The control box of a rail cart is a drawer. This part carries its right-hand slide and hangs on the inner face of a frame cheek, which ends 113 mm above the box's underside.

Positions are back from the deck's front edge, then up from the box's underside:
- M6 threads in the cheek: 66 and 226 back, 136 up.
- Slide's M4 screws, 6 mm long: 90.5, 218.5 and 314.5 back, 46 up.
- Box's air inlet: 76 back, 100 up.
- Locking plunger, M12, with a nut on each side: 70 back, 14 up.
- Cheek's front edge, beside this part: 42 back.
- Underside of the cross beam that passes above this part: 162 up.

The cart's front plate ends 12 back. Its opening leaves a 10 mm gap outside the cheek's inner face, which this part should close. Drawn out 300 mm, the box and a leaning hand put 125 N on this side. 40 a year.

A flat plate can hold slide, plunger and air hole, and one bend adds the cover for the gap. It is S235, 3 mm, laser-cut and folded once.

The plate runs from 19 to 335 mm back, past the last slide screw, and is 158 high, from the box's underside to above the cheek's screws. The slide's three M4 threads are tapped into it below the cheek, so the screw tips stand free.

The drawn box pulls 300 mm ahead of the two M6 screws' middle: 125 x 300 / 160 = 234 N on each, up and down, besides 63 N of direct load, all in the plate's stiff direction.

At the front an ear turns 36 mm outward, 7 mm behind the front plate, and overlaps its opening's edge by 26 mm. A 50 mm hole lets air through to the inlet, and a 13 mm hole takes the plunger. The outline's cut edges are broken by 0.25 mm, since hands reach in here. So are the 50 mm hole's, on both faces: the laser leaves them sharp, and the hole is wide enough for fingers.

CAD program (FreeCAD, mm):

```python
"""Right runner.

x runs back from the deck's front edge, y up from the plate's mid-height, which is 79 mm above the box's underside, and z outward from the cheek's inner face.
BOX_Z, SLIDE_Z, CATCH_Z and RUNNER_BOLT_Z are heights above the floor.
"""

import math
import FreeCAD as App
import Part
from FreeCAD import Vector

EDGE_BREAK = 0.25  # on the free cut edges of pieces that are too long to tumble
M6_HOLE = 6.6
M12_HOLE = 13
DECK_T = 6
DECK_TOP = 430
UNDER = DECK_TOP - DECK_T
BOX_Y, BOX_Z = 146, 162  # middle of its underside
CABINET_HOLES, DRAWER_HOLES, SLIDE_Z = (37, 165, 261), (35, 150), 208
SLIDE_FRONT = BOX_Y - sum(DRAWER_HOLES) / 2
RUNNER_T, RUNNER_R, RUNNER_H, RUNNER_FRONT, RUNNER_BACK, RUNNER_EAR = 3, 3, 158, 19, 335, 36
RUNNER_BOLTS, RUNNER_BOLT_Z, RUNNER_VENT = 160, 298, 50
CATCH_Y = 70
CATCH_Z = 176
VENT_Y, VENT_Z = -70, 100  # air goes in at the right end's front and out at the left end's back


def bent_section(front, back, ear, thickness, radius, y):
    """The section of a bent strip, with its inner face at z = 0 and its ear at the front."""
    bend_x, bend_z = front + thickness + radius, radius  # middle of the bend

    def at(x, z):
        return Vector(x, y, z)

    def bend(r):
        d = r * math.sqrt(0.5)
        return Part.Arc(at(bend_x, bend_z - r), at(bend_x - d, bend_z - d), at(bend_x - r, bend_z)).toShape()

    edges = [
        Part.makeLine(at(back, -thickness), at(bend_x, -thickness)),
        bend(radius + thickness),
        Part.makeLine(at(front, bend_z), at(front, ear)),
        Part.makeLine(at(front, ear), at(front + thickness, ear)),
        Part.makeLine(at(front + thickness, ear), at(front + thickness, bend_z)),
        bend(radius),
        Part.makeLine(at(bend_x, 0), at(back, 0)),
        Part.makeLine(at(back, 0), at(back, -thickness)),
    ]
    return Part.Face(Part.Wire(edges))


def cut_edges(part, thickness):
    """The outline of a bent sheet, on both its sides."""
    def across(edge):
        return math.isclose(edge.Length, thickness, abs_tol=1e-4)

    return [edge for face in part.Faces if any(map(across, face.Edges)) for edge in face.Edges if not across(edge)]


CHEEK_HOLES = [(BOX_Y + s * RUNNER_BOLTS / 2, RUNNER_BOLT_Z - UNDER) for s in (-1, 1)]
RUNNER_Z, CABINET_YS = BOX_Z + RUNNER_H / 2, [SLIDE_FRONT + hole for hole in CABINET_HOLES]


def runner_holes(side):
    """For the screws into the cheek, for the air and, on the right, for the plunger."""
    holes = [*((y, RUNNER_BOLT_Z, M6_HOLE) for y, _ in CHEEK_HOLES), (BOX_Y + side * VENT_Y, BOX_Z + VENT_Z, RUNNER_VENT), *([(CATCH_Y, CATCH_Z, M12_HOLE)] if side > 0 else [])]
    return [(y, side * (z - RUNNER_Z), diameter) for y, z, diameter in holes]


def runner_taps(side):
    return [(y, side * (SLIDE_Z - RUNNER_Z)) for y in CABINET_YS]


def hole(x, y, radius):
    return Part.makeCylinder(radius, RUNNER_T + 2, Vector(x, y, -RUNNER_T - 1))


side = 1

section = bent_section(RUNNER_FRONT, RUNNER_BACK, RUNNER_EAR, RUNNER_T, RUNNER_R, -RUNNER_H / 2)
part = section.extrude(Vector(0, RUNNER_H, 0))
part = part.makeChamfer(EDGE_BREAK, cut_edges(part, RUNNER_T))
for x, y, diameter in runner_holes(side):
    part = part.cut(hole(x, y, diameter / 2))
for x, y in runner_taps(side):
    part = part.cut(hole(x, y, 2))  # M4
vent_edges = [e for e in part.Edges if isinstance(e.Curve, Part.Circle) and abs(e.Curve.Radius - RUNNER_VENT / 2) < 0.01]
part = part.makeChamfer(EDGE_BREAK, vent_edges)  # fingers reach the air hole

result = part
Part.show(result)
```
